- Joins a floor scrubber's lift links to its squeegee, which the cleaner takes off by hand and which should slide off if it snags.
- Datum: midway between the two link towers; x runs to the rear.
- The towers, 10 mm thick and 50 mm long fore and aft, are welded on top at y ±22. Under the middle of each hangs a tab, 20 mm long, 10 mm thick and 4.5 mm deep.
- The squeegee's flat beam lies against the underside. Two hand knobs with M8 studs rise from it at (−12, ±218).
- A suction pipe of 38 mm rises from the beam at (38, 0).
- Castor brackets stand on the beam from x 1 rearward, between y 160 and 200 on each side. They leave with the squeegee.
- The squeegee weighs 10 kg; allow three times that for jolts.
- A snag can pull rearward with up to 700 N.
- Dirty water. 500 a year.

To let the squeegee leave rearward, everything that rises from it needs an open path. The carrier is a flat plate with three slots open to the rear: 9 mm wide for the two studs, and 43 mm for the pipe. Easing the knobs frees the squeegee. How hard they are tightened decides the pull at which a snag frees it, and that must be tested.

The plate is 480 mm wide, so it reaches both knobs. Near the castor brackets its rear edge steps back to x −3, 4 mm ahead of them. That leaves arms 31 mm deep. Each carries half of 300 N on a lever of 68 mm: 10 N m, or 79 MPa in a 5 mm plate. S235 yields at 235.

It is laser-cut from sheet. The towers' tabs stand in slots, 20.2 × 10.2 mm, which place them for welding. Powder coat follows.

The model, in build123d:

```python
"""Squeegee carrier. x runs to the rear from the machine's rear axle, so the brief's datum lies at x = 314.8; z = 0 is the plate's underside."""

import math
from build123d import *

PLATE = 5
STOUT, HEAVY = 8, 10  # plates that carry threads
TAB = 20
TAB_PLAY = 0.2
LINK_LONG = 200
SWING_Z = 100
SWING_TOWER_X = 115
SWING_TOWER_Y = 22
BEAM_Z = 101
CARRIER_Z = BEAM_Z + STOUT
CARRIER_RISE = CARRIER_Z - SWING_Z
CARRIER_TOWER_X = SWING_TOWER_X + math.sqrt(LINK_LONG**2 - CARRIER_RISE**2)
STUB_X = 353
CLAMP_AT = (303, 218)
CASTOR_AT = (428, 180)
BRACKET_FOOT = 316
BRACKET_WIDE = 40
CLAMP_SLOT, STUB_SLOT = 9, 43


def both(points):
    """An outline that is symmetric about its first axis, from one half."""
    return [*points, *((p[0], -p[1], *p[2:]) for p in reversed(points) if p[1])]


def outline(points, plane=Plane.XY, grow=0):
    """A face through corners (u, v) or (u, v, radius), with every edge moved outward by grow."""
    if sum(a[0] * b[1] - a[1] * b[0] for a, b in zip(points, points[1:] + points[:1])) < 0:
        points = points[::-1]
    corners = [Vector(p[0], p[1]) for p in points]
    ways = [(b - a).normalized() for a, b in zip(corners, corners[1:] + corners[:1])]
    arcs = []
    for k, (p, corner) in enumerate(zip(points, corners)):
        a, b = ways[k - 1], ways[k]
        turn = math.atan2(a.cross(b).Z, a.dot(b))
        corner += Vector(a.Y + b.Y, -a.X - b.X).normalized() * (grow / math.cos(turn / 2))
        radius = max((p[2] if len(p) > 2 else 0) + grow * math.copysign(1, turn), 0)
        reach = radius * math.tan(abs(turn) / 2)
        arcs.append((corner - a * reach, corner + (b - a) * (radius * math.tan(abs(turn) / 4) / 2 / math.cos(turn / 2)), corner + b * reach))
    edges = []
    for arc, following in zip(arcs, arcs[1:] + arcs[:1]):
        if (arc[0] - arc[2]).length > 1e-6:
            edges.append(Edge.make_three_point_arc(*arc))
        if (arc[2] - following[0]).length > 1e-6:
            edges.append(Edge.make_line(arc[2], following[0]))
    return plane * Face(Wire(edges))


def frame(u0, u1, v0, v1, radius=0):
    """The corners of a rectangle."""
    return [(u0, v0, radius), (u1, v0, radius), (u1, v1, radius), (u0, v1, radius)]


def mirrored(point):
    return [(point[0], -point[1]), point]


def slots(points, thick, turn=0):
    """Cutters for slots that take tabs of length TAB and this thickness, through a plate that lies on z = 0."""
    long, wide = TAB + TAB_PLAY, thick + TAB_PLAY
    return [Pos(x, y) * Rot(0, 0, turn) * Solid.make_box(long, wide, PLATE, Plane(origin=(-long / 2, -wide / 2, 0))) for x, y in points]


(x, y), front, arm, inner = CLAMP_AT, CARRIER_TOWER_X - 34, BRACKET_FOOT - 4, CASTOR_AT[1] + BRACKET_WIDE / 2 + 2
with BuildPart() as carrier:
    extrude(outline(both([(front, y + 22, 10), (x + 20, y + 22, 6), (x + 20, inner, 3), (arm, inner, 3), (arm, 150, 30), (STUB_X + 20, 44, 10)])), PLATE)
    # Open to the rear: the beam slides off with its knobs when these are eased, or when a snag pulls hard enough
    for u, v, wide in ((x, -y, CLAMP_SLOT), (x, y, CLAMP_SLOT), (STUB_X, 0, STUB_SLOT)):
        extrude(outline(frame(u - wide / 2, u + 60, v - wide / 2, v + wide / 2, wide / 2)), PLATE, mode=Mode.SUBTRACT)
    add(slots(mirrored((CARRIER_TOWER_X, SWING_TOWER_Y)), HEAVY), mode=Mode.SUBTRACT)

result = carrier.part
```
